The foot of a floor-standing robot arm. It carries the turning gear unit and leads the cables in from behind. Datum: floor plane and turning axis, x forward.

- Gear unit: 380 mm round, seated at height 195; nine M20 screws, reaching 35 mm into the base, in three straight rows at 38 mm pitch, centred at radius 137.5 and at 90°, 210° and 330° from x.
- Cable pipe on the axis: 100 mm, with a 150 mm flange let in 12 mm below that seat; four M6 on a 132 mm circle.
- Floor plate: eight M20 anchors at (±275, ±205) and (±205, ±275); two 16 mm dowels at (±296, −160). Four M20 at (±130, ±290) take transport brackets. A 524 mm round cover closes the underside, with six M6 on a 506 mm circle.
- Connector box on a rear face at x = −345: four M8 at y ±76, heights 46 and 114. A fifth M8, at y = 76 and height 80, holds the base's earth wire. A 38 mm harness enters there at height 72 and coils inside, up to 195 mm from the axis.
- A stop finger sweeps radii 279 to 311, down to height 136. The base must catch it straight behind the axis: 33 kN, or 80 kN in an overrun.
- Tipping moment 20 kN m, twist 10 kN m.
- Dusty, oily shop floor. 1,500 a year.

The base must be stiff, hollow and heavy, so I cast it in iron in sand and mill only the seats.

A cone with walls of about 18 mm runs from a 640 mm square foot, 38 mm thick, up to the seat. Four ribs on the diagonals stiffen it. Each anchor sees 2 × 20/(8 × 0.343) = 15 kN from tipping. The roof is 43 mm thick, enough for the 35 mm of M20 thread.

The inside is open to the floor, which lets the core out and gives the cable coil its room. A recess in the underside takes a cover. The harness enters through a 110 × 80 mm tunnel in a rear block.

That block stops at height 132, so the finger passes 4 mm above it. Only the lug on top stands in the way, up to height 200. It narrows from 96 mm at its root to 24 at its top. The finger bears on only 32 mm of its length. If the force spreads from there at 45°, 80 kN at the top strains it most 10 mm down, where it gives 80,000 × 10/(52 × 34.5²/6) = 78 MPa. Grey iron breaks at about 200 MPa, so the lug holds.

CAD program (CadQuery, mm):

```python
"""Base."""

import math
import cadquery as cq

STOCK, DRAFT = 4, 1.5  # machining stock and draft of the castings
LEAD = 0.5
GLAND_W = 3
GLAND_DEEP = 1.95
PITCH = {6: 1, 8: 1.25, 20: 2.5}
J1_OUT, J1_CARRIER, J1_MODULE, J1_SUN, J1_PLANET = 160, 380, 2.5, 52, 48
TABLE_Z = 355
BASE_TOP = TABLE_Z - J1_OUT
FOOT, FOOT_H, BASE_REAR, BASE_ROOF = 640, 38, -345, 152
TUNNEL_W, TUNNEL_H, TUNNEL_Z, BLOCK_W, BLOCK_TOP = 110, 80, 72, 186, 132  # the harness leaves through a block that carries the stop's lug
BOX_Z = 110
PIPE_D = 100
PIPE_FLANGE = 150
DOG_X = 295
LUG_TOP = 200


def polar(r, angle):
    return r * math.cos(math.radians(angle)), r * math.sin(math.radians(angle))


def ring(pcd, count):
    return [polar(pcd / 2, 180 / count + 360 * k / count) for k in range(count)]


def grid(xs, ys):
    return [(x, y) for x in xs for y in ys]


def outline(corners, plane):
    """A closed wire from corners (x, y) or (x, y, radius)."""
    runs = []
    for before, here, after in zip(corners[-1:] + corners[:-1], corners, corners[1:] + corners[:1]):
        p = cq.Vector(*here[:2])
        if len(here) < 3:
            runs.append((p,))
            continue
        u, v = (cq.Vector(*before[:2]) - p).normalized(), (cq.Vector(*after[:2]) - p).normalized()
        half = math.acos(u.dot(v)) / 2
        leg, rise = here[2] / math.tan(half), here[2] / math.sin(half) - here[2]
        runs.append((p + u * leg, p + (u + v).normalized() * rise, p + v * leg))
    drawn = cq.Workplane(plane).moveTo(runs[0][0].x, runs[0][0].y)
    for k, run in enumerate(runs):
        if k:
            drawn = drawn.lineTo(run[0].x, run[0].y)
        if len(run) == 3:
            drawn = drawn.threePointArc(run[1], run[2])
    return drawn.close()


def oblong(w, h, r, x=0, z=0):
    corners = [(x - w / 2, -h / 2, r), (x + w / 2, -h / 2, r), (x + w / 2, h / 2, r), (x - w / 2, h / 2, r)]
    return outline(corners, cq.Plane.XY((0, 0, z)))


def turned(profile):
    """The solid of a half section [(r, z), ...] about the Z axis."""
    return outline(profile, "XZ").revolve(360, (0, 0), (0, 1))


def lofted(lower, upper):
    return cq.Workplane(obj=cq.Solid.makeLoft([lower.val(), upper.val()]))


def tap_drill(size):
    return round(size - PITCH[size] + 0.01, 1)


def holes(plane, spots, d, depth, thread=0):
    """Drilled holes, to be cut from the part."""
    r, core = d / 2, (tap_drill(d) if thread else d) / 2
    shape = [(0, -depth - core * math.tan(math.radians(20))), (core, -depth)]
    shape += [(core, -thread), (r, -thread)] if thread else []
    hole = turned(shape + [(r, 0), (0, 0)]).val()
    return cq.Workplane(plane).pushPoints(spots).eachpoint(lambda spot: hole.moved(spot), True)


def tapped(plane, spots, size, thread):
    return holes(plane, spots, size, thread + 3 * PITCH[size], thread)


CRANK_RADIUS = J1_MODULE * (J1_SUN + J1_PLANET) / 2
J1_BOLTS = [
    polar(math.hypot(1.1 * CRANK_RADIUS, side), post + math.degrees(math.atan2(side, 1.1 * CRANK_RADIUS)))
    for post in (30, 150, 270)
    for side in (-38, 0, 38)
]
ANCHORS = grid((-275, 275), (-205, 205)) + grid((-205, 205), (-275, 275))
BASE_LIFTS, BASE_PINS = grid((-130, 130), (-290, 290)), grid((-296, 296), (160,))  # for transport brackets, and dowels to the floor plate
PIPE_BOLTS, BOX_BOLTS, BASE_EARTH = ring(132, 4), grid((-76, 76), (-64, 4)), (-76, -30)
BASE_FLOOR = cq.Plane((0, 0, 0), (1, 0, 0), (0, 0, -1))
BASE_SEAT = cq.Plane((0, 0, BASE_TOP), (-1, 0, 0), (0, 0, 1))
PIPE_SEAT = cq.Plane((0, 0, BASE_TOP - 12), (-1, 0, 0), (0, 0, 1))
BASE_BACK = cq.Plane((BASE_REAR, 0, BOX_Z), (0, -1, 0), (-1, 0, 0))
TRAY_Z, TRAY_R, TRAY_BOLTS = 12, 262, ring(506, 6)  # the cover, and a plastic sheet on which the harness glides
TRAY = cq.Plane((0, 0, TRAY_Z), (1, 0, 0), (0, 0, -1))


def base_blank():
    foot = oblong(FOOT, FOOT, 70, z=-STOCK).extrude(FOOT_H + STOCK, taper=DRAFT).faces(">Z").edges().fillet(6)
    column = turned([(0, 10), (290, 10), (290, FOOT_H - 1), (262, FOOT_H + 1, 25), (218, 160, 40), (216, BASE_TOP + 6 + STOCK), (0, BASE_TOP + 6 + STOCK)])
    block = (
        oblong(200, BLOCK_W, 8, x=BASE_REAR + 94.5, z=-STOCK)
        .extrude(BLOCK_TOP + STOCK, taper=1.2)
        .faces(">Z").edges().fillet(5)
    )
    blank = foot.union(column).union(block)
    rib = lofted(oblong(190, 24, 7, x=190 + 190 / 2, z=FOOT_H - 2), oblong(24, 17, 7, x=190 + 24 / 2, z=158))
    for angle in (45, 135, 225, 315):
        blank = blank.union(rib.rotate((0, 0, 0), (0, 0, 1), angle))
    # the lug of the J1 stop
    lug = lofted(oblong(160, 102, 4, x=35 - DOG_X, z=BLOCK_TOP - 6), oblong(154, 24, 4, x=35 - DOG_X, z=LUG_TOP))
    return blank.union(lug)


def base_room():
    """Open to the floor, to the rear and up the J1 axis"""
    room = turned([(0, -40), (241, -40), (243, -STOCK), (242, FOOT_H, 30), (202, BASE_ROOF, 20), (47, BASE_ROOF, 18), (45, BASE_TOP + 50), (0, BASE_TOP + 50)])
    tunnel = (
        cq.Workplane("YZ", origin=(-120, 0, TUNNEL_Z))
        .rect(TUNNEL_W, TUNNEL_H)
        .extrude(-285)
        .edges("|X").fillet(30)
    )
    return room.union(tunnel)


def base_seat():
    """The stepped seat of the reducer and of the pipe, with its O-ring recess"""
    pipe, recess, flange, carrier = PIPE_D / 2, PIPE_D / 2 + GLAND_W, PIPE_FLANGE / 2, J1_CARRIER / 2
    rim = BASE_TOP + 6
    return turned([
        (0, BASE_TOP - 19),
        (pipe, BASE_TOP - 19),
        (pipe, BASE_TOP - 12 - GLAND_DEEP),
        (recess, BASE_TOP - 12 - GLAND_DEEP),
        (recess, BASE_TOP - 12),
        (flange, BASE_TOP - 12),
        (flange, BASE_TOP - LEAD),
        (flange + LEAD, BASE_TOP),
        (carrier, BASE_TOP),
        (carrier, rim - LEAD),
        (carrier + LEAD, rim),
        (225, rim),
        (225, rim + STOCK + 4),
        (0, rim + STOCK + 4),
    ])


part = base_blank().cut(base_room())

# floor and tray
part = (
    part.cut(cq.Workplane(BASE_FLOOR).rect(FOOT + 74, FOOT + 20).extrude(STOCK + 4))
    .cut(cq.Workplane("XY", origin=(0, 0, -STOCK - 4)).circle(TRAY_R + 1).extrude(TRAY_Z + STOCK + 4))
    .cut(tapped(TRAY, TRAY_BOLTS, 6, 14))
)

# seat of the reducer
part = (
    part.cut(base_seat())
    .cut(tapped(BASE_SEAT, J1_BOLTS, 20, 52))
    .cut(tapped(PIPE_SEAT, PIPE_BOLTS, 6, 14))
)

# holes of the foot
part = (
    part.cut(holes(BASE_FLOOR, ANCHORS, 24, FOOT_H + 1))
    .cut(tapped(BASE_FLOOR, BASE_LIFTS, 20, FOOT_H + 6))
    .cut(holes(BASE_FLOOR, BASE_PINS, 16, FOOT_H + 3))
    .cut(cq.Workplane("XY", origin=(0, 0, FOOT_H - 2)).pushPoints(ANCHORS).circle(42 / 2).extrude(4))
)

# rear face
part = (
    part.cut(cq.Workplane(BASE_BACK).center(0, -45).rect(BLOCK_W + 26, 170).extrude(STOCK + 6))
    .cut(tapped(BASE_BACK, [*BOX_BOLTS, BASE_EARTH], 8, 18))
)

result = part
```
